First-stage planet gear for a bedroom curtain motor. This stage turns fastest and makes most of the noise, so quiet running comes first.

Three planets run between a steel pinion of 21 teeth and a fixed steel ring of 51 teeth, both module 0.5 and 20 degrees, at 9 mm from the axis. Each spins at about 4,000 rpm on a hardened 2 mm pin. A steel washer below and the carrier's disc above leave 5.3 mm between them. The tooth force is 3.3 N at peak, so the pin carries 6.7 N. The reducer is greased once for life and runs for up to twelve minutes at a time. The planets are dropped on to upright pins by hand. We need 150,000 a year.

The centre distance gives 15 teeth. What is left to choose is mostly the material, and the load is small enough to choose for noise: 3.3 N on a tooth 5 mm wide is about 3.3 / (5 × 0.5 × 0.29) = 4.6 MPa at the root. Acetal takes that easily, damps the mesh against steel and slides well on a greased pin. The pin's pressure is 6.7 / (2 × 4.3) = 0.8 MPa. The bore rubs at π × 2 × 4,000 / 60,000 = 0.42 m/s, which makes 0.8 × 0.42 = 0.34 MPa·m/s at peak. Plain acetal stands only about 0.1 dry, so the bore lives on its grease, and this is the gear's weak spot. Before the gear is released, run greased reducers at the motor's rated 0.04 N·m, twelve minutes at a time with a rest to cool, for as many hours as the motor must last, and measure the bores for wear. That is about three quarters of the peak load, still well over what acetal stands dry; at peak, the motor's 90 °C cut-out would open before the twelve minutes are up.

Moulding gives the finished teeth at this volume. They are thinned by 0.04 mm for backlash, so the gear won't bind as it warms.

The planet is 5 mm wide, which leaves 0.3 mm of end play. Its 2.1 mm bore has 0.1 mm of play on the pin, and about 2 mm of solid plastic remains under the tooth roots. Both ends of the bore are chamfered by 0.25 mm, so the gear drops on either way up.

The model, in CadQuery:

```python
"""Acetal planet."""

from math import acos, cos, degrees, pi, radians, sin, tan
import cadquery as cq

MODULE, PRESSURE_ANGLE, BACKLASH = 0.5, 20, 0.08
PLANET_TEETH = 15
FACE_W = 5
PLANET_BORE = 2.1
PLANET_LEAD = 0.25


def polar(radius, angle):
    return radius * cos(radians(angle)), radius * sin(radians(angle))


def gear_outline(teeth, addendum=1, dedendum=1.25, thinned=BACKLASH / 2):
    """Involute spur teeth with round roots, one of them on +X. Addendum and dedendum are in modules."""
    pitch_r, pressure = MODULE * teeth / 2, radians(PRESSURE_ANGLE)
    base_r, tip_r, root_r = pitch_r * cos(pressure), pitch_r + addendum * MODULE, pitch_r - dedendum * MODULE
    foot_r = root_r + 0.2 * MODULE
    mid_r = (base_r + tip_r) / 2

    def flank(radius, tooth, side):
        roll = acos(min(base_r / radius, 1))
        half = (pi * MODULE / 2 - thinned) / 2 / pitch_r + tan(pressure) - pressure - tan(roll) + roll
        return polar(radius, tooth * 360 / teeth + side * degrees(half))

    wheel = cq.Workplane("XY").moveTo(*flank(foot_r, 0, -1))
    for k in range(teeth):
        wheel = (
            wheel.lineTo(*flank(base_r, k, -1))
            .threePointArc(flank(mid_r, k, -1), flank(tip_r, k, -1))
            .lineTo(*flank(tip_r, k, 1))
            .threePointArc(flank(mid_r, k, 1), flank(base_r, k, 1))
            .lineTo(*flank(foot_r, k, 1))
            .threePointArc(polar(root_r, (k + 0.5) * 360 / teeth), flank(foot_r, k + 1, -1))
        )
    return wheel.close()


planet = (
    gear_outline(PLANET_TEETH)
    .extrude(FACE_W)
    .faces(">Z")
    .workplane(origin=(0, 0, FACE_W))
    .hole(PLANET_BORE)
)

# The round edges of the bore
rims = cq.selectors.BoxSelector(
    (-PLANET_BORE / 2, -PLANET_BORE / 2, -1), (PLANET_BORE / 2, PLANET_BORE / 2, FACE_W + 1)
)
planet = planet.faces("|Z").edges(rims).chamfer(PLANET_LEAD)

result = planet
```
